A hot drum passes through the end ring of a gas plenum and needs room there to grow. This part closes that room, so that quench gas goes through the nozzles instead.

- Drum: 729.4 mm outside. It grows 1.4% at full heat and slides about 2.5 mm lengthwise.
- End ring: 735 mm bore. The drum lies in it with a gap of 0.2 mm below and 5.4 mm above. At full heat the end ring grows 1.05%, and so does the plenum's skin.
- The part lies in a groove 2.2 mm wide, between the end ring and a keeper ring of 760 mm bore. The plenum's skin, 821.5 mm inside, surrounds it.
- Gas pressure acts from the keeper's side toward the end ring.
- 24 nozzles of 22.2 mm bore should get nearly all the gas.
- Vacuum and nitrogen, up to an estimated 780 °C at the drum.
- One per furnace, 12 a year.

Left open, the gap round the drum is π/4 × (735² − 729.4²) = 6,400 mm². The nozzles have 9,300 mm² together, so a large share of the gas would miss the work.

A loose ring that rides on the drum can follow it as it grows and rises. The gas itself presses the ring on the end ring. I cut it from 1.9 mm stainless sheet, which leaves 0.3 mm of play in the groove.

The bore is 729.6 mm, only 0.1 mm clear of the drum on each side. A closed ring just 15 K cooler than the drum would already bind. So it is split like a piston ring and can open. The slit, 1 mm wide, is at the bottom, where the gap behind it is only 0.2 mm.

At 790 mm outside, it covers the end ring's bore by 25 mm even at the top, and the keeper by 15 mm. About 16 mm remains to the skin when cold. At full heat the skin has grown too, and about 13.5 mm remains at the top.

CAD program (build123d, mm):

```python
"""Plenum seal ring. Split like a piston ring, it grows with the drum; the gas presses it on the end ring, at z = 0. Y points up."""

from build123d import *

GA14 = 1.9
DRUM_R = 364.7
SEAL_RING_D = 790
SEAL_RING_PLAY = (0.1, 0.3)
SEAL_RING_SLIT = 1
CUT = Mode.SUBTRACT


def block(x0, x1, y0, y1, z0, z1, mode=Mode.ADD, r=0):
    with BuildSketch(Plane.XY.offset(z0)) as outline:
        with Locations(((x0 + x1) / 2, (y0 + y1) / 2)):
            RectangleRounded(abs(x1 - x0), abs(y1 - y0), r) if r else Rectangle(abs(x1 - x0), abs(y1 - y0))
    extrude(outline.sketch, z1 - z0, mode=mode)


def ring(outer, inner, z0, z1, mode=Mode.ADD, place=Location()):
    with BuildSketch(Plane(place * Pos(0, 0, z0))) as section:
        Circle(outer / 2)
        Circle(inner / 2, mode=CUT)
    extrude(section.sketch, z1 - z0, mode=mode)


with BuildPart() as seal:
    ring(SEAL_RING_D, 2 * (DRUM_R + SEAL_RING_PLAY[0]), 0, GA14)
    block(-SEAL_RING_SLIT / 2, SEAL_RING_SLIT / 2, -SEAL_RING_D, 0, 0, GA14, CUT)

result = seal.part
```
